In the greased gearbox of a walking toy, this compound gear takes the drive from a 10-tooth pinion and passes it to a 38-tooth gear. Both mates are acetal, module 0.5 and 20 degrees; the pinion's profile is shifted out by 0.3 module and the large gear's in by 0.3. Measured along the 2 mm steel axle from the case's seam, the pinion lies from -4.3 to -1.1 mm at 9 mm centres, the large gear from 1.9 to 5.9 mm at 12 mm centres, and the case's bosses end at 6.4 mm on each side. It turns at about 165 rpm, must slow the drive 2.6 times, and sees some 14 N on the output teeth at stall and an estimated 25 N when a child pushes a foot; 100,000 are needed a year.

The centre distances settle the teeth: 9 mm with a 10-tooth mate gives 26, and 12 mm with a 38-tooth mate gives 10. I mould both in one piece of nylon, because it runs well against acetal. The small pinion is shifted out by 0.3 module, which thickens its roots and lessens undercut. The wheel is shifted in by as much, so that both centre distances stay standard.

The pinion runs from the wheel's face to 6.0 mm and covers the whole 4 mm of its mate. There 25 N makes 25/(4 × 0.5 × 0.33) = 38 MPa, which is high for damp nylon and must be tested. The sum leaves out the rise of stress in the corners of the roots. Nylon bears sharp corners badly, so all roots, the wheel's too, have a radius of 0.1 mm; it rises 0.09 mm from the root, and the mates' tips stay 0.15 mm away. The wheel is 2.6 mm wide, inside its driver's width. The hub ends at 6.2 mm each way, 0.2 mm short of the bosses, and the 2.15 mm bore turns freely on the axle. The mould parts on the wheel's face next to the pinion, and three gates, equally spaced on the wheel's other face, fill the teeth evenly. On a plain face their stubs would stand proud, so each gate lies in a dimple 1.6 mm across and 0.3 mm deep, which keeps its stub below the face.

CAD program (CadQuery, mm):

```python
"""Middle gear, pinion up. z runs along the axle from the case's seam, with the brief's signs; UPPER_FACE and LOWER_FACE have the opposite signs."""

import math
import cadquery as cq

DRAFT = 1.2
CORE_DRAFT = 0.7  # on the hub
MODULE, BACKLASH, PRESSURE_ANGLE = 0.5, 0.14, 20
MIDDLE_TEETH = 26
MIDDLE_PINION = 10
SHIFT = 0.3  # modules: out on the pinion, in on the wheel
ROOT_R = 0.1  # in the corners at the roots; it ends below the tips of the mates
UPPER_FACE = (1.5, 4.1)
LOWER_FACE = (-5.9, -1.9)
AXLE_D = 2
AXLE_PLAY = 0.15
GEAR_END = 6.2
GEAR_HUB_D = 3.7
GATE_AT, GATE_D, GATE_DEEP = 3.8, 1.6, 0.3  # dimples for the gates' stubs: from the axis, across, deep


def slope(degrees):
    return math.tan(math.radians(degrees))


def polar(radius, degrees):
    return radius * math.cos(math.radians(degrees)), radius * math.sin(math.radians(degrees))


def post(at, d, top, edge=0.0, base=0.0, draft=DRAFT):
    """A round pad."""
    way = math.copysign(1, top - base)
    r = d / 2 - (abs(top - base) - edge) * slope(draft)
    profile = [(0, base), (d / 2, base), (r, top - way * edge), *([(r - edge, top)] if edge else []), (0, top)]
    return cq.Workplane("XZ", origin=(*at, 0)).polyline(profile).close().revolve(360, (0, 0, 0), (0, 1, 0))


WORM_LEAD = math.pi * MODULE


def toothed(teeth, z0, z1, shift=0.0):
    """Involute teeth, one of them on +x."""
    pitch = MODULE * teeth / 2
    base, tip, root = pitch * math.cos(math.radians(PRESSURE_ANGLE)), pitch + (0.95 + shift) * MODULE, pitch - (1.25 - shift) * MODULE
    thick = (WORM_LEAD - BACKLASH) / 2 + 2 * shift * MODULE * slope(PRESSURE_ANGLE)

    def half_width(r):
        involute = lambda angle: math.tan(angle) - angle
        return math.degrees(thick / (2 * pitch) + involute(math.radians(PRESSURE_ANGLE)) - involute(math.acos(min(base / r, 1))))

    low = max(base, root + 0.05)
    radii = [low, (low + tip) / 2, tip]
    outline = cq.Workplane(origin=(0, 0, z0)).moveTo(*polar(root, -half_width(low)))
    for k in range(teeth):
        middle = 360 * k / teeth
        rise, fall = ([polar(r, middle + way * half_width(r)) for r in radii] for way in (-1, 1))
        heel, following = (polar(root, angle) for angle in (middle + half_width(low), middle + 360 / teeth - half_width(low)))
        outline = (
            outline.lineTo(*rise[0])
            .threePointArc(rise[1], rise[2])
            .lineTo(*fall[2])
            .threePointArc(fall[1], fall[0])
            .lineTo(*heel)
            .lineTo(*following)
        )
    return (
        outline.close()
        .extrude(z1 - z0)
        .edges("|Z")
        .filter(lambda e: math.hypot(e.Center().x, e.Center().y) < low - 0.01)  # at the roots
        .fillet(ROOT_R)
    )


def loose_gear(*wheels):
    """Wheels (teeth, from, to, shift) on a hub that turns on a steel axle; the first is gated on its lower face."""
    face = wheels[0][1]
    gear = toothed(*wheels[0])
    for wheel in wheels[1:]:
        gear = gear.union(toothed(*wheel))
    for way in (1, -1):
        gear = gear.union(post((0, 0), GEAR_HUB_D, way * GEAR_END, 0.2, face + 0.5, CORE_DRAFT))
    gear = gear.cut(cq.Workplane().circle((AXLE_D + AXLE_PLAY) / 2).extrude(GEAR_END, both=True))
    for k in range(3):
        gear = gear.cut(post(polar(GATE_AT, 120 * k), GATE_D, face + GATE_DEEP, base=face))
    return gear


low, high = UPPER_FACE

result = loose_gear((MIDDLE_TEETH, -high, -low, -SHIFT), (MIDDLE_PINION, -low, 0.1 - LOWER_FACE[0], SHIFT))
```
